The rod that tips a sorting robot's tray is an M6 x 80 screw in a rod end. A cross-pin with flats slides along the screw, so that the tray can be lifted off a trapped hand, and a spring returns it. We need one piece on the screw, between rod end and cross-pin, that locks the screw in the rod end, seats and guides the spring, and stops the cross-pin before the coils close. Measured from the rod end's face, the cross-pin's near flat rests at 54.5 mm and must be free to come at least 27 mm closer. Its hole is 6.2 mm. The spring is 11 mm outside and 9 mm inside, closes solid at 19.5 mm, and pushes with 15 to 31 N. Yearly volume: 2,000.

Three jobs lie in a row on one screw, so one turned piece does them all. At the rod end it is a nut, 11 mm across flats and 4 mm thick, which jams against the rod end's face and locks the screw. The M6 thread runs 8 mm deep; beyond that the bore opens to 6.2 mm, so the screw passes freely.

The spring seats on the hexagon's shoulder. A spigot of 8.6 mm guides it inside, with 0.2 mm clearance all round.

The length follows from the spring. At 26 mm overall the spigot stands 22 mm beyond the seat, so the cross-pin lands on it 2.5 mm before the coils close. The travel left is 54.5 - 26 = 28.5 mm.

Hexagon bar of free-cutting steel gives the spanner flats without milling. The spigot is turned and the bore drilled and tapped. Zinc keeps rust from the sliding spring.

CAD program (OpenSCAD, mm):

```openscad
// Rod sleeve. The rod end's lock nut, and the spring's seat, guide and stop

$fn = 96;

CLEAR = 6.2;  // clearance bore for the pin
PIN_D = 6;
SLEEVE_AF = 11;
SLEEVE_NUT = 4;
SLEEVE_D = 8.6;
SLEEVE_L = 26;
SLEEVE_TAPPED = 8;
MOUTH = 0.3;  // chamfer round the spigot's tip
eps = 0.01;

module nut() {
    cylinder(r = SLEEVE_AF / 2 / cos(30), h = SLEEVE_NUT, $fn = 6);
}

module spigot() {
    rotate_extrude()
        polygon([
            [0, 0],
            [SLEEVE_D / 2, 0],
            [SLEEVE_D / 2, SLEEVE_L - MOUTH],
            [SLEEVE_D / 2 - MOUTH, SLEEVE_L],
            [0, SLEEVE_L]
        ]);
}

module bore() {
    translate([0, 0, -eps])
        cylinder(d = PIN_D, h = SLEEVE_L + 2 * eps);
    translate([0, 0, SLEEVE_TAPPED])
        cylinder(d = CLEAR, h = SLEEVE_L - SLEEVE_TAPPED + eps);
}

difference() {
    union() {
        nut();
        spigot();
    }
    bore();
}
```
